- Swinging handle on the face of a freezer drawer, lifted and pulled by a gloved finger. Let go, it must drop back by itself.
- Bearings: two loops, each 9 mm wide with 3.6 mm inside, centred 43.5 mm each side of the middle. Their common axis is 1.8 mm off the face and 29.5 mm above the drawer's underside. They are closed over the handle once it is in place.
- Label holder between them: 35 mm each side of the middle, 2 mm thick, from 5 to 40 mm above the drawer's underside. Its card should stay readable.
- At rest, the handle must not hang below the drawer's underside.
- Load: 100 N at the middle, without permanent set.
- -86 °C to 121 °C steam.
- 4,000 a year.

A bail bent from one length of wire needs no separate hinge pin: its ends turn inward and lie in the loops. The legs stand outside the loops, 104 mm apart, and keep it captive sideways.

The wire is 3 mm, for 0.3 mm of play all round in the loops. At 100 N the middle of the bar carries 50 x 43.5 = 2,175 N·mm, or 820 MPa. Soft stainless would bend, so this is 301 spring steel, and the load is still to be proved by test.

The bar lies 25 mm below the pivots, low enough to leave the card in view and still above the drawer's underside. The legs are cranked out by 9.5 mm, which holds the bar 8.6 mm off the face, so that a fingertip can catch it and swing it up. With a glove this is still to be tested.

All bends share one centre-line radius of 4.5 mm, so a wire former needs one tool. The ends are chamfered to remove the burrs.

The part in CadQuery (millimetres):

```python
"""Pull. Wire bail with cranked legs. Its ends lie on the x axis, and it hangs toward -z."""

from math import radians, tan
import cadquery as cq

WIRE, WIRE_R, WIRE_CHAMFER = 3, 4.5, 0.4  # WIRE_R: centre line of all its bends
PULL_W, PULL_DROP = 104, 25
KNEE, CRANK, CRANK_ANGLE = 8.5, 9.5, 50  # where the legs turn out, how far, how steeply
CLIP_X = 43.5
CLIP_W = 9
PULL_TIP = CLIP_X - CLIP_W / 2

leg = [(0, 0), (0, -KNEE), (-CRANK, -KNEE - CRANK / tan(radians(CRANK_ANGLE))), (-CRANK, -PULL_DROP)]
right = [(PULL_TIP, 0, 0)] + [(PULL_W / 2, y, z) for y, z in leg]
path = cq.Wire.makePolygon(
    [cq.Vector(*p) for p in right + [(-x, y, z) for x, y, z in reversed(right)]]
).fillet(WIRE_R)

result = (
    cq.Workplane("YZ", origin=(PULL_TIP, 0, 0))
    .circle(WIRE / 2)
    .sweep(path)
    .faces("%PLANE")
    .edges()
    .chamfer(WIRE_CHAMFER)
)
```
